The lid of an insulated medical box is an aluminium sheet of 228 x 316 x 1.5 mm. Hinges hold it at one short end and latches at the other, and a foam gasket pushes up along the long sides. There it would bow and leak. Design a stiffener for each long side, to go under the lid.

Room, from the lid's centre line and its underside:
- The lid's foam insulation ends 94 mm out.
- The box's mouth begins 105 mm out, and is 296 mm long.
- The box's side insulation lies 20 mm below.

The lid must drop in freely, and its top must stay smooth. The box is wiped down often and sees -10 to 45 °C. 120 pieces a year.

Depth gives stiffness, and there are 20 mm of it below the lid. I use a stock angle of 10 x 15 x 1.5 mm in 6063, with the 15 mm leg pointing down.

Its second moment of area is about 800 mm⁴. The whole 228 mm width of the sheet has 228 x 1.5³ / 12 = 64 mm⁴, so a single rib is twelve times as stiff as the lid.

The 10 mm leg lies flat under the sheet and gives a broad face for bonding. No fastener then breaks the lid's smooth top. The leg fills the space from the insulation, at 94 mm, to 104 mm, which leaves 1 mm to the mouth. Below, 5 mm remain.

At 290 mm long it clears the mouth by 3 mm at each end. It needs only two saw cuts.

CAD program (OpenSCAD, mm):

```openscad
// Lid rib, lying along Z. The origin is its outer corner at mid-length, 104 mm out on the lid's underside; X points inward and Y down.

$fn = 96;

BOX_L = 316;
EDGE_W = 10;
MOUTH_Y = BOX_L / 2 - EDGE_W;
RIB = [10, 15, 1.5];  // width, depth, wall
RIB_END = MOUTH_Y - 3;

module angle_section(width, depth, wall) {
    polygon([[0, 0], [width, 0], [width, wall], [wall, wall], [wall, depth], [0, depth]]);
}

linear_extrude(height = 2 * RIB_END, center = true)
    angle_section(RIB[0], RIB[1], RIB[2]);
```
